When a winch rope goes slack, its turns can climb out of their shallow grooves; this bar is there to stop them. It sits on the inner face of a 6 mm side plate, 165 mm from the drum's axis, at a height of 25 mm above that axis, and is held by two M6 screws 60 mm either side of the barrel's middle. The 6 mm rope's outside runs at a radius of 126 mm. The barrel is 172 mm long between flanges that stand higher than the rope. In its middle, rope clamps 23 mm wide pass at a radius of up to 136.5 mm. Contact is light and occasional, but it must not harm the rope. Twenty a year.

A turn cannot escape through a gap much smaller than itself, so the bar comes within 2 mm of the rope, a third of its diameter. At this height that means a reach of 38.4 mm from the side plate. It is 168 mm long and clears each flange by 2 mm.

The clamps stand higher than the rope and would hit it, so a notch 28 mm wide and 12 mm deep lets them through with 2.5 mm to spare at each side and over 3 mm above them.

Acetal slides on the wire without cutting it and takes no harm from damp. At 12 mm thick, laser-cut from sheet, it has enough edge for two M6 threads, 18 mm deep. Screws of 20 mm through the side plate reach 14 mm into them, a long hold that suits threads in plastic.

The part in build123d (millimetres):

```python
"""Rope keeper. It stands on a side plate and reaches to a third of the rope's diameter over the turns; the clamps pass through its notch."""

import math
from build123d import *

X, Y, Z = Vector(1, 0, 0), Vector(0, 1, 0), Vector(0, 0, 1)
BOTH = (-1, 1)
PITCH = {3: 0.5, 4: 0.7, 5: 0.8, 6: 1, 8: 1.25, 10: 1.5, 12: 1.75, 16: 2}  # ISO 261 coarse threads
PAD_THREAD = 18
ROPE_D = 6
WINCH = 330
DRUM_D = 244
DRUM_END = 102
DRUM_FLANGE = 6
DRUM_GEAR_W = 26
SCORE_DEPTH = 2
WRAP_R = DRUM_D / 2 - SCORE_DEPTH + ROPE_D / 2
FIN_T, FIN_Y, FIN_GAP, FIN_PITCH, FIN_NOTCH = 12, 25, 2, 120, (28, 12)  # keepers hold slack turns in their scores


def at(point, z=Z, x=None):
    """A place by its origin and the ways of its z and x."""
    return Plane(origin=point, z_dir=z, x_dir=x or (Y if abs(Vector(z).X) > 0.9 else X)).location


def blind_thread(d, depth, start, way):
    """A tapped hole whose drill goes three pitches deeper and ends in its point."""
    core, drilled = (d - PITCH[d]) / 2, depth + 3 * PITCH[d]
    tip = drilled + core / math.tan(math.radians(59))
    section = half_section([(0, 0), (d / 2, 0), (d / 2, depth), (core, depth), (core, drilled), (0, tip)])
    revolve(at(start, way) * section, Axis(start, way), mode=Mode.SUBTRACT)


def outline(points, radius=0):
    """A closed sketch through the points, which faces up."""
    turning = sum(a[0] * b[1] - a[1] * b[0] for a, b in zip(points, [*points[1:], points[0]]))
    with BuildSketch() as sketch:
        Polygon(*(points if turning > 0 else points[::-1]), align=None)
        if radius:
            fillet(sketch.vertices(), radius)
    return sketch.sketch


def oblong(x0, x1, y0, y1, radius=0):
    return outline([(x0, y0), (x1, y0), (x1, y1), (x0, y1)], radius)


def centred(width, height, radius=0):
    return oblong(-width / 2, width / 2, -height / 2, height / 2, radius)


def half_section(points):
    """(radius, height) points, to be revolved about z."""
    return Plane.XZ * outline(points)


BARREL = (-DRUM_END + DRUM_GEAR_W, DRUM_END - DRUM_FLANGE)

half = (BARREL[1] - BARREL[0]) / 2 - FIN_GAP
reach = round(WINCH / 2 - math.sqrt((WRAP_R + ROPE_D / 2 + FIN_GAP) ** 2 - (FIN_Y - FIN_T / 2) ** 2), 1)
with BuildPart() as keeper:
    extrude(oblong(-half, half, 0, reach, 2), FIN_T / 2, both=True)
    extrude(Pos(0, reach) * centred(FIN_NOTCH[0], 2 * FIN_NOTCH[1], 3), FIN_T / 2, both=True, mode=Mode.SUBTRACT)
    for s in BOTH:
        blind_thread(6, PAD_THREAD, (s * FIN_PITCH / 2, 0, 0), Y)

result = keeper.part
```
